- Seals a sheet-steel connector box against the machined rear face of a robot's cast base. Dust and hose water outside, cables inside.
- Datum: centre of the cable opening in the base, 190 × 90 mm with 20 mm corners.
- Four M8 screws at 250 × 110 mm. Round each lies a steel spacer, 16 mm across, which holds box and base 2 mm apart.
- An earth screw on bare metal, 117 mm to one side at mid-height, is reached through a 26 mm window in the box.
- Nut heads stand 2 mm out of the box's wall at 130 × 32 mm.
- The base's face is 300 mm wide and reaches 80 mm above the datum; the box is 300 × 164 mm, and its wall is 2 mm thick.
- 500 a year.

The steel spacers set the gap, so the gasket only has to fill it. At the screws, soft closed-cell EPDM sponge of 3 mm is squeezed to 2 mm, a third of its thickness, however hard they are tightened. EPDM stands water and weather.

Between the four M8 screws, a solid sheet of 2.5 mm would not keep hose water out: EPDM of 60 Shore A asks at least 0.7 MPa to be squeezed by a fifth, or 4.4 kN on the 250 × 25 mm above the opening, while a 60 mm strip of the box's 2 mm wall bows out by the whole 0.5 mm under about 100 N. Soft sponge asks only about 0.05 MPa for its third, and two more screws, M6 in 12 mm spacers, 57.5 mm straight above and below the datum, halve the span. Each half then carries about 160 N, the wall bows by about 0.2 mm, and the sponge stays squeezed by a quarter.

The seal depends on these two screws, so they are asked of the designers of box and base: two 6.6 mm holes in the box's wall, two M6 threads 14 mm deep in the base, and M6 × 16 screws with steel spacers 2 mm thick.

The outline is 280 × 140 mm, inside both faces. The middle opening repeats the base's, which also clears the nut heads. Four 16 mm holes take the M8 screws' spacers and leave 7 mm of rubber outside them; two 12 mm holes take the M6 screws' spacers and leave 6.5 mm on either side. A separate 26 mm hole frees the earth screw, with 9 mm of rubber toward the cable opening and 10 mm toward the edge.

The shape is flat with no fine detail, so a steel-rule die cuts it in one stroke. That die is cheap enough for 500 a year.

The part in build123d (millimetres):

```python
"""Box gasket."""

from typing import NamedTuple
from build123d import *

LEAD_IN = 0.8
HERE = Location()


class Holes(NamedTuple):
    """Like holes. Z of each place points out of the metal; with a pitch they are tapped to depth."""
    places: list
    d: float
    depth: float
    pitch: float = 0
    blind: bool = False
    sink: tuple = (0, 0)  # counterbore: diameter, depth


class Ring(NamedTuple):
    """A bearing, seal, washer or ring nut."""
    bore: float
    outside: float
    width: float


def up(z):
    return Pos(0, 0, z)


def spots(points, z=0, on=HERE):
    return [on * Pos(x, y, z) for x, y in points]


def grid(dx, dy):
    return [(x * dx / 2, y * dy / 2) for x in ((-1, 1) if dx else (0,)) for y in ((-1, 1) if dy else (0,))]


def within(frames, places):
    return [frame * place for frame in frames for place in places]


CABLE_DOOR = (190, 90)
BOX_BOLTS = grid(250, 110)
MIDDLE_BOLTS = grid(0, 115)  # M6; they keep the box's wall from bowing off the gasket
BASE_EARTH, EARTH_WINDOW = (117, 0), 26  # the base's earth screw, on bare metal, is reached through the box's wall
GASKET = 2
FOAM = 3  # soft closed-cell EPDM sponge, as cut
PANEL_SIZE = (280, 140)
BOX_SPACER = Ring(9, 16, GASKET)  # the box is screwed down on steel, not on its gasket
MIDDLE_SPACER = Ring(6.6, 12, GASKET)


def outline(corners):
    """A face through corners (x, y, radius)."""
    face = Face(Wire.make_polygon([corner[:2] for corner in corners]))
    face = face if face.normal_at().Z > 0 else Face(Wire.make_polygon([corner[:2] for corner in corners[::-1]]))
    for x, y, radius in corners:
        if radius:
            face = face.fillet_2d(radius, [face.vertices().sort_by_distance((x, y, 0))[0]])
    return face


def oblong(length, width, radius=0, at=(0, 0)):
    return outline([(at[0] + x * length / 2, at[1] + y * width / 2, radius) for x, y in ((-1, -1), (1, -1), (1, 1), (-1, 1))])


def disc(d, at=(0, 0)):
    return Face(Wire.make_circle(d / 2, Plane(origin=at)))


def section(z0, outside, inside=(), edge=LEAD_IN):
    """Half the section of a round piece from steps (diameter, up to z) that start at z0; sharp edges are chamfered."""
    def stairs(steps):
        starts = [z0] + [z for _, z in steps]
        return [(d / 2, z) for (d, end), start in zip(steps, starts) for z in (start, end)]
    corners = [Vector(p) for p in dict.fromkeys(stairs(outside) + stairs(inside or [(0, outside[-1][1])])[::-1])]
    points = []
    for before, corner, after in zip(corners[-1:] + corners[:-1], corners, corners[1:] + corners[:1]):
        back, on = before - corner, after - corner
        size = min(edge, round(min(back.length, on.length) / 3, 1))
        sharp = size and corner.X and on.cross(back).Z > 0
        points += [corner + back.normalized() * size, corner + on.normalized() * size] if sharp else [corner]
    return Face(Wire.make_polygon([(p.X, 0, p.Y) for p in points]))


def cut(*shapes):
    add(list(shapes), mode=Mode.SUBTRACT)


def drill(*sets):
    """Cuts holes in the part that is being built."""
    tools = []
    for holes in sets:
        steps = [(holes.d, -holes.sink[1]), (holes.sink[0], 0)] if holes.sink[0] else [(holes.d, 0)]
        below = 3 * holes.pitch * holes.blind
        if below:
            steps = [(round(holes.d - holes.pitch, 1), -holes.depth), *steps]
        tools += within(holes.places, [Solid.revolve(section(-holes.depth - below, steps, edge=0), 360, Axis.Z)])
    if tools:
        cut(*tools)


def plate(face, z0, z1, *holes, openings=()):
    with BuildPart() as piece:
        extrude(up(z0) * face, z1 - z0)
        for opening in openings:
            extrude(up(z0) * opening, z1 - z0, mode=Mode.SUBTRACT)
        drill(*holes)
    return piece.part


result = plate(oblong(*PANEL_SIZE, 6), 0, FOAM, Holes(spots(BOX_BOLTS, FOAM), BOX_SPACER.outside, FOAM),
               Holes(spots(MIDDLE_BOLTS, FOAM), MIDDLE_SPACER.outside, FOAM), openings=[oblong(*CABLE_DOOR, 20), disc(EARTH_WINDOW, BASE_EARTH)])
```
